Under the front of a greenhouse robot, one cross beam carries both castors on a central pivot, so that the robot stands on three points. The pivot is a round steel boss, 22 mm in diameter and 51 mm long, which lies level along the direction of travel and is welded into the beam between two lugs 53.6 mm apart. Taking the pivot axis as datum, a Ø28 mm castor leg is welded on 326 mm to each side with its top 17.5 mm below the axis, the castor's wheel trails its stem by 28 mm, and the robot's floor plate lies 27.5 mm above it; each castor must be able to rise and fall by at least 8 mm, the pivot carries up to 1,200 N, the floors are wet, and 100 beams are needed a year.

The beam works in bending: each castor pushes up with 600 N, up to 326 + 28 = 354 mm from the pivot when turned outward, which makes 212 N m at the middle. A square tube of 35 × 35 × 2 mm in S235 takes this and gives flat faces for the welds. It is sawn to 688 mm, which leaves 4 mm beyond each castor leg for the weld.

The boss passes through a Ø22.2 mm hole in each upright wall. These holes lie at mid-height, where bending stress is lowest. The section left there has a modulus of about 2,420 mm³, so the stress is 88 MPa against a yield of 235 MPa.

With 35 mm of height the top lies 10 mm under the floor plate. The beam's end meets the plate after 1.7° of swing, when the castor has moved 9.5 mm, so no separate stop is needed. The welded assembly is powder coated against the wet. The tube's ends are open and the powder hardly reaches its inside, so after coating the inside is sprayed with cavity wax from both ends.

The part in build123d (millimetres):

```python
"""Rocker beam. It carries both casters on one pivot, so that the carrier stands on three points and both drive wheels keep their load.
It is drawn standing: the tube's length runs along z, and the pivot's axis along y through the origin."""

from collections import namedtuple
from build123d import *

TUBE_WALL = 2
TUBE_CORNER = 3
ROCKER = 35
ROCKER_END = 344
ROCKER_BOSS = (22, 51)
PITCH = {2: 0.4, 2.5: 0.45, 3: 0.5, 4: 0.7, 5: 0.8, 6: 1, 8: 1.25, 10: 1.5, 12: 1, 16: 2, 22: 1.5}  # M12 and M22 are fine threads
DOWN, UP = (0, 0, -1), (0, 0, 1)
CUT = Mode.SUBTRACT
Hole = namedtuple("Hole", "kind d depth places along sink", defaults=(DOWN, 0))


def outline(points, plane=Plane.XY):
    """A sketch through corners (u, v); a third number rounds the corner."""
    if sum(a[0] * b[1] - a[1] * b[0] for a, b in zip(points, points[1:] + points[:1])) < 0:
        points = points[::-1]
    with BuildSketch(plane) as sketch:
        Polygon(*[p[:2] for p in points], align=None)
        for u, v, radius in (p for p in points if len(p) == 3):
            fillet(sketch.vertices().sort_by_distance((u, v, 0))[0], radius)
    return sketch.sketch


def oblong(u0, u1, v0, v1, radius=0):
    return [(u, v, radius)[: 3 if radius else 2] for u, v in ((u0, v0), (u1, v0), (u1, v1), (u0, v1))]


def prism(points, axis, start, end, mode=Mode.ADD):
    """An outline extruded along "x" (it lies in y, z), "y" (in x, z) or "z" (in x, y)."""
    plane, way = {"x": (Plane.YZ, 1), "y": (Plane.XZ, -1), "z": (Plane.XY, 1)}[axis]
    extrude(outline(points, plane.offset(way * start)), way * (end - start), dir=plane.z_dir, mode=mode)


def block(x0, x1, y0, y1, z0, z1, radius=0, mode=Mode.ADD):
    prism(oblong(x0, x1, y0, y1, radius), "z", z0, z1, mode)


def rods(d, length, places, along=UP, mode=Mode.ADD):
    with Locations(*[Plane(p, z_dir=along).location for p in places]):
        Cylinder(d / 2, length, align=(Align.CENTER, Align.CENTER, Align.MIN), mode=mode)


def drilled(holes):
    for hole in holes:
        rods(hole.d, hole.depth, hole.places, hole.along, CUT)
        if hole.kind == "blind tap":
            rods(hole.d - PITCH[hole.d], hole.depth + 2 * PITCH[hole.d], hole.places, hole.along, CUT)
        with Locations(*[Plane(p, z_dir=hole.along).location for p in hole.places]):
            if hole.sink:
                Cone(hole.sink / 2, 0, hole.sink / 2, align=(Align.CENTER, Align.CENTER, Align.MIN), mode=CUT)
            if hole.kind == "ream":
                Cylinder(hole.d / 2 - 0.1, hole.depth + 0.5, align=(Align.CENTER, Align.CENTER, Align.MIN), mode=CUT)
                with Locations((0, 0, hole.depth + 0.5)):
                    Cone(hole.d / 2 - 0.1, 0, 0.3 * (hole.d - 0.2), align=(Align.CENTER, Align.CENTER, Align.MIN), mode=CUT)


ROCKER_HOLES = [Hole("drill", ROCKER_BOSS[0] + 0.2, TUBE_WALL, [(0, side * ROCKER / 2, 0)], (0, -side, 0)) for side in (-1, 1)]
size = ROCKER
wall = TUBE_WALL
corner = TUBE_CORNER
z0 = -ROCKER_END
z1 = ROCKER_END
holes = ROCKER_HOLES

with BuildPart() as piece:
    block(-size / 2, size / 2, -size / 2, size / 2, z0, z1, corner)
    block(wall - size / 2, size / 2 - wall, wall - size / 2, size / 2 - wall, z0, z1, corner - wall, CUT)
    drilled(holes)

result = piece.part
```
